Two of these links, side by side, carry the push of a breaker's toggle down to the crank that closes its contacts. Each joins two 3 mm hardened pins whose axes are 13.6 mm apart. At the lower pin it runs in a slot between a contact arm and the wall of a moulded crossbar, where 1.1 mm is free. Steady load is up to about 33 N of compression per link, with a shock at each closing, and both ends turn on their pins under load. Play at the pins takes away contact pressure, so it must stay small. Yearly need: 400,000.

The 1.1 mm slot settles the thickness. A 0.8 mm link leaves 0.3 to run freely, and strength allows it: 33 N on 3 × 0.8 mm of pin contact is 14 MPa.

The material is 16MnCr5 with a thin case, because both eyes turn under load and wear there would loosen the toggle. The holes are 3.1, only 0.1 over the pins.

The outline is a plain slot shape 4.8 wide, which leaves 0.85 mm of steel round each hole. It is the same end for end and face for face, so it cannot be fitted the wrong way round. A flat blank with two holes is a simple job for a stamping die, and tumbling takes off the burr that would scrape the crossbar.

CAD program (CadQuery, mm):

```python
"""Lower link."""

import math

import cadquery as cq

ARM_PIN = (12, 18)
KNEE = (8.7, 31.2)
LINK_T = 0.8
EYE_R = 2.4
EYE_D = 3.1
LOWER_LINK = math.dist(KNEE, ARM_PIN)

result = (
    cq.Workplane("YZ")
    .center(LOWER_LINK / 2, 0)
    .slot2D(LOWER_LINK + 2 * EYE_R, 2 * EYE_R)
    .rarray(LOWER_LINK, 1, 2, 1)
    .circle(EYE_D / 2)
    .extrude(LINK_T / 2, both=True)
)
```
